The fixed contact of a miniature circuit breaker carries up to 20 A from the trip coil to a silver tip, and leads the arc of a 6 kA fault away from that tip into a stack of steel plates. With the middle of the tip's underside as datum and x pointing out from the wall, the tip covers 3.6 along x and 4 across and is pressed down with 6.6 N; the coil's end lies across a face at x = 4.2, with its middle between y -8.7 and -7.2. The case offers a slot from x 2.95 to 4.25 at y -5.5 to -2.5, a stop at y = -11.55 and a width of 11.1, and the thirteen plates have their upper edges at y = -8 from x -16.8 to 2.0, all of which the arc must span. Output is 400,000 a year.

Current path and arc runner are one bent strip of copper, 11 x 1.2, so there is no joint between them. At 20 A it carries 20 / 13.2 = 1.5 A/mm².

The leg stands in the case's slot and on its stop, and offers the coil a flat face. At the top the strip turns over the plates and leaves a flat of 3.6, just the tip's length. The tip's force acts 3.6 from the leg's middle: 6.6 x 3.6 / (11 x 1.2² / 6) = 9 MPa.

Beyond the tip the strip hooks back under itself and ends 0.4 above the last plate. The arc's foot runs round the hook to that plate, so the arc stands across all thirteen. If the strip ended at the tip, nothing would lead the arc there.

Stamping suits a strip of constant width. The hook closes to 35 degrees, which a straight die stroke can't form, so a multi-slide folds it.

The part in FreeCAD (millimetres):

```python
"""Fixed contact. The middle of the tip's underside, the brief's datum, lies here at x = 21, y = 2.5, z = 0."""

import FreeCAD as App
import Part
from FreeCAD import Vector

PLATE_U = 24
PLATE_T = 1.2
PLATE_W = 11
TIP_AT = (21, 2.5)
FIXED_LEG_V = -9
RUNNER_KNEE_U, RUNNER_END = 13.5, (22.8, -4.6)  # the fixed contact's runner hooks back to the last plate, so that the arc stands across all of them


def chain(stations):
    edges = []
    for here, there in zip(stations, stations[1:]):
        if len(here) == 3:
            edges.append(Part.Arc(*here).toShape())
        edges.append(Part.LineSegment(here[-1], there[0]).toShape())
    return Part.Wire(edges)


def strip(line, t, r):
    """The edge view of a strip of thickness t, bent to the left along a middle line with inside radius r."""
    points = [Vector(x, y, 0) for x, y in line]
    ways = [(b - a).normalize() for a, b in zip(points, points[1:])]
    lefts = [Vector(-way.y, way.x, 0) for way in ways]
    sides = []
    for offset, radius in ((-t / 2, r + t), (t / 2, r)):
        stations = [(points[0] + lefts[0] * offset,)]
        for point, a, b in zip(points[1:-1], lefts, lefts[1:]):
            centre = point + (a + b) * ((r + t / 2) / (1 + a.dot(b)))
            middle = centre - (a + b).normalize() * radius
            stations.append((centre - a * radius, middle, centre - b * radius))
        stations.append((points[-1] + lefts[-1] * offset,))
        sides.append(stations)
    outline = sides[0] + [station[::-1] for station in sides[1][::-1]]
    return Part.Face(chain(outline + outline[:1]))


PLATE_MIDDLE, TIP_SEAT_V = PLATE_U + PLATE_T / 2, TIP_AT[1] - PLATE_T / 2
FIXED_LINE = [(PLATE_MIDDLE, FIXED_LEG_V), (PLATE_MIDDLE, TIP_SEAT_V), (RUNNER_KNEE_U, TIP_SEAT_V), RUNNER_END]

contact = strip(FIXED_LINE, PLATE_T, PLATE_T).extrude(Vector(0, 0, PLATE_W))
contact.translate(Vector(0, 0, -PLATE_W / 2))

result = contact
Part.show(result)
```
